Two links, one on each side of a robot's lift, must keep the same angle even when the load stands to one side. This part ties them together.

- The links' bosses are centred 126 mm to each side of the robot's middle. Each boss is 40 mm wide, with a plain through bore of 35.3 mm.
- The joint must be rigid and permanent. The bosses are cast steel, and only their outer faces can be reached well.
- Nothing may stand out beyond those outer faces.
- With 600 kg standing 100 mm aside, the part passes 170 Nm from one link to the other. It may twist 0.4 degrees at most between the bosses.
- Indoor use, 100 lifts a shift.
- 2,000 a year.

Twist decides the section, not strength. The tube has play in the bores and is held only by the welds at its ends, so its whole 284 mm twists. A 35 mm tube with a 3 mm wall would twist 0.44 degrees under 170 Nm, which is 0.04 degrees over the limit. The wall is therefore 4 mm, and the twist is 0.36 degrees. Shear stress is only 31 MPa, so plain S355 is enough.

Cold-drawn precision tube comes true enough in diameter to slide into the 35.3 mm bores with 0.3 mm of play. It needs no turning, and sawing to length is the only step.

The length is 284 mm, while the bosses' outer faces are 292 mm apart. Each end therefore stops 4 mm inside its bore, which leaves a ledge for a weld round the tube's end. The weld can be reached from outside and does not stand proud.

The part in build123d (millimetres):

```python
"""Torque tube. It lies along z from one end at z = 0; the robot's middle is at z = 142."""

from functools import cache
from build123d import *

CUT = Mode.SUBTRACT
PLAN = Plane.XY
TUBE_D = 35
TUBE_WALL = 4  # for stiffness; 3 mm would twist too far
TUBE_L = 284


def boss(d, start, end, at=((0, 0),), on=PLAN, mode=Mode.ADD):
    with Locations([on.location * Pos(x, y, (start + end) / 2) for x, y in at]):
        Cylinder(d / 2, abs(end - start), mode=mode)


def holes(d, start, end, at=((0, 0),), on=PLAN):
    boss(d, start, end, at, on, CUT)


@cache
def make_torque_tube():
    """Welded into a left and a right link, so that both sides of the deck rise together under a load that stands aside."""
    return make_ring(TUBE_D - 2 * TUBE_WALL, TUBE_D, TUBE_L)


@cache
def make_ring(bore, outside, height):
    with BuildPart() as piece:
        boss(outside, 0, height)
        holes(bore, 0, height)
    return piece.part


result = make_torque_tube()
```
